This is the iron of a four-pole alternator rotor: 1,500 rpm, 550 kVA, 300 a year. It must stand 1,800 rpm.

It runs in a stator of 440 mm bore and 460 mm length, with an air gap of 2 to 3 mm. The shaft seat is 120.05 mm, with a key 32 mm wide standing 7.2 mm proud.

Each pole carries a coil 41 mm thick, lying between radii 85 and 170 mm. It is bevelled underneath, to stay 8.5 mm from the plane midway between poles. Midway between poles a wedge holds the coils. It stands on the iron at radius 114 mm, on two M12 bolts 88 mm either side of mid-length. They screw into a 25 mm square bar lying lengthwise between radii 77 and 102 mm.

Each pole tip also takes a 25 mm bar at radius 187.5 mm, and four 10 mm damper bars at radius 202 mm, 7° and 21° either side of the pole's middle.

Nearly every feature runs the full length, so one lamination outline makes the core. At 0.5 mm it takes 920 sheets, 276,000 a year, which pays for a stamping tool. Thin M400-50A also limits the losses that the stator's slots cause in the pole faces.

The outside radius is 217.5 mm, for a 2.5 mm gap. The poles are 150 mm wide. With 41 mm of coil on each side that makes 232 mm, so the 240 mm shoes overlap the coil and hold it in.

The holes for the bars are 0.2 to 0.4 mm oversize, so that bars slide through a stack that is never quite straight. A flat between the poles, 15.9 mm wide from flank to flank, gives each wedge its seat at radius 114.

Only the wedge bolts cross the stack. Their 13.5 mm holes are drilled after stacking. The bore is then ground to 120 mm for a 0.05 mm press fit, and the keyway backs it up.

The part in CadQuery (millimetres):

```python
"""Rotor core. z runs along the shaft from the alternator's mounting face on the engine; the core's mid-length is at z = 535."""

import math
import cadquery as cq

CLEAR = {4: 4.5, 5: 5.5, 6: 6.6, 8: 9, 10: 11, 12: 13.5, 16: 17.5}  # clearance hole by thread
STATOR_BORE = 440
AIR_GAP = 2.5
CORE_Z0 = 305
CORE_Z1 = 765
POLE_W = 150
POLE_SHOE_W = 240
POLE_SHOE_R = 170
CORE_SEAT = 120


def mid(span):
    return sum(span) / 2


def size(span):
    return span[1] - span[0]


def polar(r, angle):
    return r * math.cos(math.radians(angle)), r * math.sin(math.radians(angle))


CORE_ZS = (CORE_Z0, CORE_Z1)
CORE_KEY_W, CORE_KEY_H = 32, 18
ROTOR_R = STATOR_BORE / 2 - AIR_GAP
DAMPER_D = 10
DAMPER_BARS = [polar(202, pole + a) for pole in range(0, 360, 90) for a in (-21, -7, 7, 21)]
WEDGE_ANGLES, WEDGE_BOLT_ZS, POLE_ROOT_R = (45, 135, 225, 315), (-88, 88), 114  # two M12 of class 10.9, tightened to 45 kN each, take 59 kN at 120% speed
NUT_BAR, NUT_BAR_RS = 25, (77, 102)
SADDLE_BLOCK_WALL = 5
SUPPORT_BAR_D = 25
SUPPORT_BAR_R = POLE_SHOE_R + SADDLE_BLOCK_WALL + SUPPORT_BAR_D / 2
SUPPORT_BARS = [polar(SUPPORT_BAR_R, pole) for pole in range(0, 360, 90)]


def core_end():
    return cq.Workplane("XY", origin=(0, 0, CORE_Z0))


def radial_bars(rs, w, start=0):
    return core_end().polarArray(mid(rs), start, 360, 4).rect(size(rs), w).extrude(size(CORE_ZS))


def cross(r, w, start=0):
    bar = core_end().rect(2 * r, w).extrude(size(CORE_ZS))
    return bar.union(bar.rotate((0, 0, 0), (0, 0, 1), 90)).rotate((0, 0, 0), (0, 0, 1), start)


def pole_star():
    """Four poles with their shoes, pierced for the damper and support bars."""
    length = size(CORE_ZS)
    return (
        cross(POLE_SHOE_R, POLE_W)
        .union(radial_bars((POLE_SHOE_R, ROTOR_R + 1), POLE_SHOE_W))
        .intersect(core_end().circle(ROTOR_R).extrude(length))
        .cut(core_end().pushPoints(DAMPER_BARS).circle((DAMPER_D + 0.2) / 2).extrude(length))
        .cut(core_end().pushPoints(SUPPORT_BARS).circle((SUPPORT_BAR_D + 0.3) / 2).extrude(length))
    )


keyway_top = CORE_SEAT / 2 + 0.4 * CORE_KEY_H + 0.3

core = (
    pole_star()
    .union(cross(POLE_ROOT_R, 20, WEDGE_ANGLES[0]))  # a flat between the poles
    .cut(radial_bars((NUT_BAR_RS[0] - 0.4, NUT_BAR_RS[1]), NUT_BAR + 0.4, WEDGE_ANGLES[0]))
    .cut(core_end().circle(CORE_SEAT / 2).extrude(size(CORE_ZS)))
    .cut(core_end().center(0, keyway_top / 2).rect(CORE_KEY_W, keyway_top).extrude(size(CORE_ZS)))
)

for a in WEDGE_ANGLES:
    flat = cq.Plane(origin=(*polar(POLE_ROOT_R, a), mid(CORE_ZS)), xDir=(0, 0, 1), normal=(*polar(-1, a), 0))
    core = core.cut(
        cq.Workplane(flat)
        .pushPoints([(z, 0) for z in WEDGE_BOLT_ZS])
        .circle(CLEAR[12] / 2)
        .extrude(POLE_ROOT_R - NUT_BAR_RS[1])
    )

result = core
```
